The lid closes a plastic cell case for good, gas-tight to 0.36 MPa, and carries two terminals and a relief valve. Datum: centre of the top face, depths downward.

- Case rim 112 × 45.5 mm at depth 3; opening 102.5 × 38.8 mm, widened at the corners to 104 × 41.8. The case is polypropylene.
- Terminals at 33.5 mm either side: 14 mm stems from below, each with a shoulder 28 × 26 × 5 mm (corners R4) whose sealing face lies at depth 12. O-ring 14 × 2. A 28 mm washer lies at depth 8. Torque 6 N m.
- Valve cap: M22 × 1.5, 10 mm long, top at depth 8; legs within 20 mm diameter stand at depth 32.
- Valve plug: flat rubber, 15.6 mm, pressed down with 41 N, face at depth 31.3 and dented 0.3 mm. It must open near 0.33 MPa.
- Rubber cover, 24.2 mm across, above the cap.
- Electrolyte is filled through the valve seat.
- Yearly need: 100,000.

A permanent joint to a polypropylene case calls for the same plastic and a weld. The lid is injection moulded, with an unscrewing core for the M22 thread. Its 6 mm skirt has an upper half 0.25 mm a side over the opening, which melts into a shear joint; the lower half is as much under, to lead in. The program draws the lid as moulded, with `bite` at 0.25; a skirt flush with the opening would have nothing to melt. The gap round the lower half, 0.25 × 3 mm in section, is as large as the overlap above it and takes the melt.

Sumps 8 mm deep take the washers and leave a 4 mm floor. Below it, pockets with 0.2 mm play a side hold the shoulders against the 6 N m. The O-ring recess is 1.55 mm deep, so a 2 mm cord is squeezed 22%.

The valve seat follows from force and pressure: 41 N / 0.33 MPa = 124 mm², a circle of 12.6 mm. A bead 0.6 mm wide at its crest and 1 mm high stands round a 12 mm hole, which also serves for filling. A 25 mm well shelters the cover, and a rib ties the sumps to it.

The part in CadQuery (millimetres):

```python
"""Lid, drawn as moulded. Origin in the top face.
The skirt's upper half is `bite` larger than the mouth all round, for a shear weld;
its lower half is as much smaller, to lead it in and take the melt."""

from math import radians, tan
import cadquery as cq

WIDTH = 112
HEIGHT = 266
NECK = 45.5  # width of the case's rim
CORNER = 1.5
STRAP_DEEP = 2
WALL = 3.3
END_WALL = 2.7
DRAFT = 0.5
MOUTH_R = 2.6
RELIEF, END_RELIEF, RELIEF_W, RELIEF_FLANK = 1.5, 0.7, 6.5, 30
LID_T = 3
LID_RIB = 2.5
SKIRT_T = 3
SKIRT_H = 6
POLE_X = 33.5
POLE_D = 14
BLEND = 0.6
SUMP_W, SUMP_R, SUMP_DEEP, SUMP_FLOOR, BOSS_W, BOSS_R = 29.6, 8, 8, 4, 34.2, 8.5
PLAY = 0.2
GLAND_D = 19.2
GLAND_DEEP = 1.55
FOOT_W = 28
SHOULDER_W = 26
SHOULDER_T = 5
SHOULDER_R = 4
WELL_D = 25
CUP_WALL = 2.5
WELL_DEEP = 8
VENT_D = 22
VENT_THREAD = 12
CHAMBER_D = 20.4
VENT_DEEP = 24
FILL_D = 12
BEAD_W = 0.6
BEAD_H = 1
CASE_H = HEIGHT - LID_T
SHOULDER_Z = HEIGHT - SUMP_DEEP - SUMP_FLOOR


def slope(angle):
    return tan(radians(angle))


def room(z, play=0):
    """Clear length and width inside the case at height z above the case's foot."""
    inset = play + (HEIGHT - z) * slope(DRAFT)
    return WIDTH - 2 * (STRAP_DEEP + END_WALL + inset), NECK - 2 * (WALL + inset)


def mouth(over=0):
    """The case's opening, `over` larger all round. Its corners are relieved, where the case's wall would be too thick."""
    long, wide = room(CASE_H)
    x, y = long / 2 + END_RELIEF + over, wide / 2 + RELIEF + over
    land = RELIEF_W + over * (1 + slope(RELIEF_FLANK / 2))
    quarter = [
        (x - END_RELIEF, y - land - END_RELIEF / slope(RELIEF_FLANK)),
        (x, y - land),
        (x, y),
        (x - land, y),
        (x - land - RELIEF / slope(RELIEF_FLANK), y - RELIEF),
    ]
    points = (
        quarter
        + [(-px, py) for px, py in reversed(quarter)]
        + [(-px, -py) for px, py in quarter]
        + [(px, -py) for px, py in reversed(quarter)]
    )
    return (
        cq.Sketch()
        .polygon(points + points[:1])
        .vertices("(>X or <X) and (>Y or <Y)")
        .fillet(MOUTH_R + over)
    )


bite = 0.25  # a side, melted in the weld

poles = [(-POLE_X, 0), (POLE_X, 0)]
under = SHOULDER_Z - HEIGHT


def pole_outlines(length, width, radius, z=0):
    """A rounded rectangle around each pole, at height z."""
    return (
        cq.Workplane("XY", origin=(0, 0, z))
        .pushPoints(poles)
        .rect(length - 2 * radius, width - 2 * radius)
        .offset2D(radius)
    )


part = (
    cq.Workplane("XY")
    .rect(WIDTH, NECK)
    .extrude(-LID_T)
    .edges("|Z")
    .fillet(CORNER)
    .faces(">Z")
    .edges()
    .fillet(BLEND)
)

# skirt, open in the middle
core_l, core_w = room(CASE_H, SKIRT_T)
lean = SKIRT_H * slope(DRAFT)
core = (
    cq.Workplane("XY", origin=(0, 0, -LID_T))
    .rect(core_l, core_w)
    .workplane(offset=-SKIRT_H)
    .rect(core_l + 2 * lean, core_w + 2 * lean)
    .loft(ruled=True)
)
for over, deep in ((-bite, SKIRT_H), (bite, SKIRT_H / 2)):
    tip = mouth(over - deep * slope(DRAFT)).moved(cq.Location((0, 0, -deep)))
    skirt = cq.Workplane("XY").placeSketch(mouth(over), tip).loft(ruled=True)
    part = part.union(skirt.translate((0, 0, -LID_T)).cut(core))

# a rib ties the sumps to the well
part = part.union(cq.Workplane("XY").rect(2 * POLE_X, LID_RIB).extrude(-LID_T - LID_RIB))

# sumps for the pole nuts
part = part.union(
    pole_outlines(BOSS_W, BOSS_W, BOSS_R).extrude(-SUMP_DEEP - SUMP_FLOOR - SHOULDER_T, taper=DRAFT)
)
for bore, deep in ((WELL_D, WELL_DEEP), (VENT_D, WELL_DEEP + VENT_DEEP)):
    part = part.union(cq.Workplane("XY").circle(bore / 2 + CUP_WALL).extrude(-deep - LID_T, taper=1))
part = part.cut(
    pole_outlines(SUMP_W, SUMP_W, SUMP_R)
    .extrude(-SUMP_DEEP, taper=1)
    .faces("<Z")
    .edges()
    .fillet(BLEND)
)

# pockets keep the poles from turning
part = part.cut(
    pole_outlines(FOOT_W + 2 * PLAY, SHOULDER_W + 2 * PLAY, SHOULDER_R + PLAY, under)
    .extrude(-SHOULDER_T, taper=-DRAFT)
)

# glands for O-rings 14 x 2
part = part.cut(
    cq.Workplane("XY", origin=(0, 0, under)).pushPoints(poles).circle(GLAND_D / 2).extrude(GLAND_DEEP)
)
part = part.pushPoints(poles).hole(POLE_D + 2 * PLAY)

# vent well
part = part.cut(cq.Workplane("XY").circle(WELL_D / 2).extrude(-WELL_DEEP, taper=1))
part = part.pushPoints([(0, 0)]).hole(VENT_D, WELL_DEEP + VENT_THREAD)  # M22 x 1.5

# valve chamber
part = part.cut(
    cq.Workplane("XY", origin=(0, 0, -WELL_DEEP - VENT_THREAD))
    .circle(CHAMBER_D / 2)
    .extrude(VENT_THREAD - VENT_DEEP, taper=DRAFT)
)

# sealing bead and fill hole
bead = cq.Solid.makeCone(
    FILL_D / 2 + 2 * BEAD_W, FILL_D / 2 + BEAD_W, BEAD_H, cq.Vector(0, 0, -WELL_DEEP - VENT_DEEP)
)
part = part.union(cq.Workplane(obj=bead)).pushPoints([(0, 0)]).hole(FILL_D)

result = part
```
